- Four of these guide the sprung drive unit of a 1,400 kg stacker on two upright rods; 800 are needed a year.
- Datum: the rod's axis. The rod is 30 mm and slides in a bronze bush 36 mm outside and 40 mm long, which this part holds.
- The chassis offers a milled vertical seat 36 mm behind the axis, 112 mm wide and 46 mm high, with two M10 threads 43 mm either side of the axis at mid-height.
- On the upper pair a coil spring, 60 mm outside diameter, presses up against the underside with up to 3.0 kN.
- Drive force and wheel load together push the rod sideways with up to 3.7 kN at each lower block.
- The rod moves 28 mm in all. Dust and some oil; indoors.

The rod's position depends on two faces, the bore and the seat, so those are machined and the rest can stay rough. I plasma-cut the outline from 40 mm S355 plate, which gives the bush its full length, then mill and drill the foot and bore the 36 mm hole.

In plan it is a T. The nose is 60 mm wide with a rounded end, so the spring bears on steel all round, and 12 mm of wall remains outside the bush. The foot is 106 mm wide and 16 mm thick, inside the 112 mm seat, with two 11 mm holes for the M10 screws.

The bush sees 3,700 / (30 x 40) = 3.1 MPa. The spring's 3.0 kN acts 36 mm from the seat, a moment of 108 N m. Prying over the 20 mm above the screws puts 2.7 kN on each, which an M10 carries easily. One shape serves upper and lower places.

CAD program (CadQuery, mm):

```python
"""Guide block."""

import cadquery as cq

CLEAR = {3: 3.4, 4: 4.5, 5: 5.5, 6: 6.6, 8: 9, 10: 11, 12: 13.5, 16: 17.5}  # ISO 273 clearance holes

BULK_X = 230
ROD_X = 195
GUIDE_H = 40
GUIDE_EARS = 43
GUIDE_HALF = 53
GUIDE_X = BULK_X + 1  # the guide blocks' seats are milled into one plane after welding
BUSH_D = 36
GUIDE_BASE = 16
GUIDE_NOSE = 30

back = GUIDE_X - ROD_X
front = back - GUIDE_BASE
half = [(back, GUIDE_HALF), (front, GUIDE_HALF), (front, GUIDE_NOSE), (-GUIDE_NOSE, GUIDE_NOSE)]

part = (
    cq.Workplane("XY")
    .polyline(half + [(x, -y) for x, y in half[::-1]])
    .close()
    .extrude(GUIDE_H)
)
part = (
    part.edges("|Z")
    .edges(cq.selectors.BoxSelector((front - 1, -GUIDE_NOSE - 1, 0), (front + 1, GUIDE_NOSE + 1, GUIDE_H)))
    .fillet(4)
)
part = part.edges("|Z").edges("<X").fillet(GUIDE_NOSE - 1)

bore = cq.Workplane("XY").circle(BUSH_D / 2).extrude(GUIDE_H)
bolts = (
    cq.Workplane("YZ")
    .pushPoints([(-GUIDE_EARS, GUIDE_H / 2), (GUIDE_EARS, GUIDE_H / 2)])
    .circle(CLEAR[10] / 2)
    .extrude(back)
)

result = part.cut(bore).cut(bolts)
```
